- Function: brace the joint between a mower's upright side plate and the track beam beside it, two to a side.
- Datum: the side plate's outer face, at the level of the beam's flat top.
- The beam's top runs from 48 to 148 mm out from the datum, with its edges rounded to 8 mm. The side plate rises more than 110 mm above it. Both are steel and are welded to this part.
- Load: with the whole machine on one track, 850 N upward on each brace, acting 98 mm out.
- Room: the moving track passes 110 mm above the beam.
- Mud, stones and wet grass.
- 2,000 a year.

A flat, tapering plate does this job, standing on edge where it is stiffest. It is laser-cut from 4.76 mm S355, and at 108 mm long it goes through the tumbler.

The base is 108 mm long, so 52 mm of it lies on the flat of the beam and passes the middle of the track, where the load acts. The upright edge is 80 mm. At the side plate the moment is 850 × 98 = 83 N m and the section modulus 4.76 × 80² / 6 = 5,080 mm³, which gives 16 MPa.

The sloping edge removes plate where the moment fades and keeps well below the track. It ends in a 10 mm upright nose, since a sharp point would burn away in welding. The upper corner has a 10 mm radius.

The model, in build123d:

```python
"""Gusset."""

import math
from itertools import pairwise
from build123d import *

PLATE = 4.76


def outline(points):
    """A flat face through corners (x, y) or (x, y, radius)."""
    corners, edges, ends = [Vector(p[0], p[1]) for p in points], [], []
    for k, point in enumerate(points):
        here = corners[k]
        if len(point) == 2:
            ends.append((here, here))
            continue
        back, ahead = (corners[k - 1] - here).normalized(), (corners[(k + 1) % len(points)] - here).normalized()
        half = math.acos(back.dot(ahead)) / 2
        reach, crown = point[2] / math.tan(half), point[2] / math.sin(half) - point[2]
        ends.append((here + back * reach, here + ahead * reach))
        edges.append(Edge.make_three_point_arc(ends[-1][0], here + (back + ahead).normalized() * crown, ends[-1][1]))
    edges += [Edge.make_line(a[1], b[0]) for a, b in pairwise(ends + ends[:1]) if (a[1] - b[0]).length > 1e-6]
    face = Face(Wire.combine(edges)[0])
    return face if face.normal_at().Z > 0 else -face


with BuildPart() as plate:
    extrude(Plane.YZ * outline([(0, 0), (108, 0), (108, 10), (34, 80, 10), (0, 80)]), PLATE / 2, both=True)

result = plate.part
```
